Design the piece that joins a water pump to its motor and holds the shaft's front bearing. Positions run from the pump-side joint toward the motor:

- 0: the pump's back cover, whose Ø185.92 rim stands 3 mm in. Six M10 screws on Ø220, the first level with the shaft, pull 20 kN each. Water pushes the cover back with 28.5 kN.
- 0 to 15: the cover's hub, Ø75.
- 24 to 27: a Ø50 slinger, which throws off seal leakage.
- 54 to 73: bearing 30x72x19, loaded 494 N radially and 740 N toward the motor, with a 30x72x10 lip seal ahead. Both are changed from the pump side.
- 76: motor frame, bore Ø149 H7, 6 deep; four M6 bolts on Ø170 at 45°, 8 kN each hot. Winding ends reach back to 72.5, between Ø110 and Ø134.

The rotor's air gap is 0.45 mm. 6,000 a year.

Two flanges on a hollow barrel, sand cast in grey iron, link pump and motor. A core forms the hollow, and the seats and joints are machined.

The air gap allows little error, so the cover's seat and the bearing's seat are turned in one chucking, held on the finished Ø149 spigot. The cover's seat is 3.3 mm deep for a 3 mm rim, so the joint closes on the flange and not on the rim.

One Ø72 bore, open to the pump, takes both lip seal and bearing. It ends at a Ø64 shoulder, which carries the 740 N. A circlip groove lies ahead of the bearing.

The pump flange is 14 mm thick under the screws. The M6 threads run through 15 mm of iron. Four ribs stiffen the barrel between the flanges.

Leakage from the slinger falls out through a 10 mm wide slot underneath. A recess in the motor side leaves 4.5 mm in front of the winding.

The model, in FreeCAD:

```python
"""Bracket. Joins casing and motor, and is the motor's front shield.

X runs along the shaft toward the motor, and Z is up. The pump-side joint lies at X = 48, so a position in the brief is X - 48."""

import math
import FreeCAD as App
import Part
from FreeCAD import Vector

SAND_DRAFT = 1
CASING_BACK_X, RING_R = 44, 103
LUG_R = 12
LUG_CIRCLE = 220
LUG_COUNT = 6
COVER_RIM_D = 186
COVER_RIM_T = 7
COVER_RIM_PLAY = 0.3
BRACKET_X, BRACKET_FLANGE_T = 48, 14
BARREL_R, RECESS_R, BARREL_RIB_R, BARREL_RIB_W = 68.5, 58.5, 72.5, 15
MOTOR_FLANGE_X, MOTOR_FLANGE_EDGE_R, COLLAR_R = 109, 1.5, 81
BEARING_WALL_X = 89
BEARING_HUB_R = 43
BEARING_HUB_END_X = 126
BEARING_SHOULDER_D = 64
SCREW_LAND_R, SCREW_LAND_STEP = 96, 2  # the flange's back is turned down under the washers
FRONT_BEARING = dict(x=102, d=72, w=19, split=43.4)  # 6306
BORE_CLIP = dict(groove=75, rim=64, t=2.5, slot=2.65)  # DIN 472 72
FRAME_X = 124
FRAME_SPIGOT_D = 149
FRAME_SPIGOT_L = 5
FRAME_SPIGOT_FIT = 0.01  # H7/k7: bracket and rear shield are tapped home, and centre the rotor within a tenth of the air gap
TIE_CIRCLE = 170
TIE_THREAD = 6
CLEARANCE = {4: 4.5, 5: 5.5, 6: 6.6, 10: 11}  # ISO 273
CASING_SCREW = (10, 35)


def polar(radius, angle):
    return radius * math.cos(math.radians(angle)), radius * math.sin(math.radians(angle))


def across(x):
    """The plane square to the shaft at a station; its own x and y are the pump's y and z."""
    return App.Placement(Vector(x, 0, 0), App.Rotation(Vector(1, 1, 1), 120))


def chain(spots):
    """A closed wire through corners (one point) and arcs (three points), with straight lines between them."""
    edges = []
    for k, spot in enumerate(spots):
        if len(spot) == 3:
            edges.append(Part.Arc(*spot).toShape())
        start, end = spot[-1], spots[(k + 1) % len(spots)][0]
        if start.distanceToPoint(end) > 1e-6:
            edges.append(Part.LineSegment(start, end).toShape())
    return Part.Wire(edges)


def outline(points):
    """A closed half section through (x, radius) corners; a third number rounds that corner."""
    corners = [Vector(p[0], p[1], 0) for p in points]
    spots = []
    for k, p in enumerate(points):
        corner = corners[k]
        if len(p) == 3:
            back = (corners[k - 1] - corner).normalize()
            on = (corners[(k + 1) % len(corners)] - corner).normalize()
            half = back.getAngle(on) / 2
            reach = p[2] / math.tan(half)
            middle = corner + (back + on).normalize() * (p[2] / math.sin(half) - p[2])
            spots.append((corner + back * reach, middle, corner + on * reach))
        else:
            spots.append((corner,))
    return chain(spots)


def coaxial(points):
    """A body round the shaft, from its half section (x, radius)."""
    return Part.Face(outline(points)).revolve(Vector(0, 0, 0), Vector(1, 0, 0), 360)


def bored(points):
    """All that lies between an outline (x, radius) and the axis."""
    return coaxial([(points[0][0], 0), *points, (points[-1][0], 0)])


def band(x0, x1, d0, d1):
    """The half section of a plain ring between two stations and two diameters."""
    return [(x0, d0 / 2), (x1, d0 / 2), (x1, d1 / 2), (x0, d1 / 2)]


def profile(arcs, inset=0):
    """A closed wire of arcs (centre's distance and azimuth, radius, from angle, to angle), joined by their tangents.

    Arcs that run clockwise are hollow."""
    spots = []
    for away, azimuth, radius, start, end in arcs:
        centre = Vector(*polar(away, azimuth), 0)
        radius += inset if end < start else -inset
        spots.append([centre + Vector(*polar(radius, a), 0) for a in (start, (start + end) / 2, end)])
    return chain(spots)


def drafted(arcs, x0, x1):
    """A cast body with its nominal profile at x0, that narrows towards the motor."""
    wires = []
    for x in (x0, x1):
        wire = profile(arcs, (x - x0) * math.tan(math.radians(SAND_DRAFT)))
        wire.Placement = across(x)
        wires.append(wire)
    return Part.makeLoft(wires, True, True)


def root(ring, flank, distance, radius):
    """The azimuth of the centre of a rounding between a ring and a flank (its normal's angle, its distance from the axis)."""
    return flank - math.degrees(math.acos((distance + radius) / (ring + radius)))


def boss(tip, flank, distance, rings, radius, turn, pitch):
    """The arcs of a boss with rounded roots, and of the ring from there to the next boss."""
    before, after = rings
    a0, a1 = (root(ring, flank, distance, radius) for ring in rings)
    arcs = [(before + radius, -a0, radius, 180 - a0, 180 - flank),
            *tip,
            (after + radius, a1, radius, 180 + flank, 180 + a1),
            (0, 0, after, a1, pitch - a1)]
    return [(away, azimuth + turn, r, start + turn, end + turn) for away, azimuth, r, start, end in arcs]


def blunt(u, v, flank, radius):
    """The tip of a boss that ends in a flat, with rounded corners at (u, -v) and (u, v)."""
    cu, cv = u - radius, v - radius * math.tan(math.radians(flank / 2))
    away, azimuth = math.hypot(cu, cv), math.degrees(math.atan2(cv, cu))
    return [(away, -azimuth, radius, -flank, 0), (away, azimuth, radius, 0, flank)]


def edges_at(shape, x, r0, r1):
    """The edges in the plane square to the shaft at a station, with their ends between two radii."""
    return [e for e in shape.Edges
            if e.BoundBox.XLength < 0.01 and abs(e.BoundBox.XMin - x) < 0.01
            and all(r0 < math.hypot(v.Y, v.Z) < r1 for v in e.Vertexes)]


LUG_SPOTS = [polar(LUG_CIRCLE / 2, 360 / LUG_COUNT * k) for k in range(LUG_COUNT)]
TIE_SPOTS = [polar(TIE_CIRCLE / 2, 45 + 90 * k) for k in range(4)]


def lugged_ring():
    """The outline that casing, back cover and bracket share: a ring with six screw lugs."""
    flank, pitch = 62, 360 / LUG_COUNT
    tip = [(LUG_CIRCLE / 2, 0, LUG_R, -flank, flank)]
    distance = polar(LUG_CIRCLE / 2, flank)[0] + LUG_R
    arcs = []
    for k in range(LUG_COUNT):
        arcs += boss(tip, flank, distance, (RING_R, RING_R), 5, pitch * k, pitch)
    return arcs


def bracket_outside():
    flange_back = BRACKET_X + BRACKET_FLANGE_T + SCREW_LAND_STEP
    ring = drafted(lugged_ring(), BRACKET_X, flange_back)
    # Barrel with four ribs, recessed between them at both sides
    tip = blunt(BARREL_RIB_R, BARREL_RIB_W / 2, 90, 2.2)
    arcs = []
    for k in range(4):
        rings = (BARREL_R, RECESS_R) if k % 2 else (RECESS_R, BARREL_R)
        arcs += boss(tip, 90, BARREL_RIB_W / 2, rings, 2.2, 45 + 90 * k, 90)
    barrel = drafted(arcs, flange_back, MOTOR_FLANGE_X)
    # Motor flange with four lugs for the tie bolts
    flank = math.degrees(math.atan2(92.5 - 74, 17 - 8))
    distance = polar(92.5, flank)[0] + polar(8, flank)[1]
    arcs = []
    for k in range(4):
        arcs += boss(blunt(92.5, 8, flank, 1.5), flank, distance, (COLLAR_R, COLLAR_R), 3, 45 + 90 * k, 90)
    flange = drafted(arcs, FRAME_X, MOTOR_FLANGE_X)
    body = ring.fuse([barrel, flange]).removeSplitter()
    for x in (flange_back, MOTOR_FLANGE_X):
        body = body.makeFillet(2, edges_at(body, x, 0, BARREL_RIB_R + 3))
    body = body.makeFillet(MOTOR_FLANGE_EDGE_R, edges_at(body, MOTOR_FLANGE_X, COLLAR_R - 1, RING_R))
    # Spigot, bearing hub and the room round it
    nose = FRAME_X + FRAME_SPIGOT_L
    body = body.fuse(bored(frame_spigot(FRAME_X, 1))).removeSplitter()
    return body.cut(coaxial([(BEARING_HUB_END_X, 0), *bracket_recess(), (nose, 0)])).removeSplitter()


def bracket_recess():
    """The outline (x, radius) of the room for the winding's front end"""
    floor = MOTOR_FLANGE_X + 7
    return [(BEARING_HUB_END_X, BEARING_HUB_R, 5), (floor, BEARING_HUB_R + 1, 3), (floor, 68.5, 3), (FRAME_X + FRAME_SPIGOT_L, 69.5)]


def bracket_rooms():
    """The leakage room with its vents and drain: one core."""
    front = BRACKET_X - 10
    # It follows the barrel's wall, and reaches round the bearing's hub
    wall = BARREL_R - 7
    corner = root(wall, 90, 40, -6)
    tip = [(wall - 6, -corner, 6, -90, -corner), (0, 0, wall, -corner, corner), (wall - 6, corner, 6, corner, 90)]
    arcs = []
    for turn in (90, 270):
        arcs += boss(tip, 90, 40, (RECESS_R - 5.5, RECESS_R - 5.5), 6, turn, 180)
    rooms = drafted(arcs, front, MOTOR_FLANGE_X)
    rooms = rooms.makeFillet(3, edges_at(rooms, MOTOR_FLANGE_X, 0, BARREL_R))
    rooms = rooms.cut(coaxial([(BEARING_WALL_X, 0), (BEARING_WALL_X, BEARING_HUB_R - 0.5, 2.5), (MOTOR_FLANGE_X, BEARING_HUB_R, 3),
                               (MOTOR_FLANGE_X, BEARING_HUB_R + 4), (MOTOR_FLANGE_X + 1, BEARING_HUB_R + 4), (MOTOR_FLANGE_X + 1, 0)]))
    # A vent in each recess
    vent = Part.makeBox(10, 2 * BARREL_R, 22, Vector(BEARING_WALL_X - 5.5 - 5, -BARREL_R, 25 - 11))
    vent = vent.makeFillet(2, [e for e in vent.Edges if e.Length > BARREL_R])
    # Drain slot underneath
    middle, half = BRACKET_X + 22, (62 - 10) / 2
    slot = profile([(middle - half, 0, 5, 90, 270), (middle + half, 0, 5, -90, 90)])
    drain = Part.Face(slot.translated(Vector(0, 0, -80))).extrude(Vector(0, 0, 32))
    return rooms.fuse([vent, drain]).removeSplitter()


def bracket_seats():
    """The bores (x, radius), both H7 and from the pump's side: for the cover's rim, and for lip seal and 6306 bearing down to a shoulder"""
    rim, seat, hole, shoulder = COVER_RIM_D / 2, FRONT_BEARING["d"] / 2, BEARING_SHOULDER_D / 2, FRONT_BEARING["x"] + FRONT_BEARING["w"]
    return ([(BRACKET_X, rim + 0.5), (BRACKET_X + 0.5, rim), (CASING_BACK_X + COVER_RIM_T + COVER_RIM_PLAY, rim)],
            [(BEARING_WALL_X, seat + 0.5), (BEARING_WALL_X + 1.5, seat), (shoulder, seat), (shoulder, hole), (BEARING_HUB_END_X, hole)])


def frame_spigot(face, way):
    """The outline (x, radius) of a spigot that enters the frame, from its nose to the joint face."""
    r, nose = (FRAME_SPIGOT_D + FRAME_SPIGOT_FIT) / 2, face + way * FRAME_SPIGOT_L
    return [(nose, r - 0.5), (nose - way, r), (face, r)]


land, clip = BRACKET_X + BRACKET_FLANGE_T, FRONT_BEARING["x"]
bracket = bracket_outside().cut(bracket_rooms())
bracket = bracket.cut([bored(seat) for seat in bracket_seats()])
bracket = bracket.cut(coaxial(band(clip - BORE_CLIP["slot"], clip, 0, BORE_CLIP["groove"])))
bracket = bracket.cut(coaxial(band(land, land + 2 * SCREW_LAND_STEP, 2 * SCREW_LAND_R, LUG_CIRCLE + 4 * LUG_R)))
bracket = bracket.cut([Part.makeCylinder(CLEARANCE[CASING_SCREW[0]] / 2, BRACKET_FLANGE_T, Vector(BRACKET_X, y, z), Vector(1, 0, 0))
                       for y, z in LUG_SPOTS])
bracket = bracket.cut([Part.makeCylinder(TIE_THREAD / 2, FRAME_X - MOTOR_FLANGE_X, Vector(MOTOR_FLANGE_X, y, z), Vector(1, 0, 0))
                       for y, z in TIE_SPOTS])  # tapped through

result = bracket.removeSplitter()
Part.show(result)
```
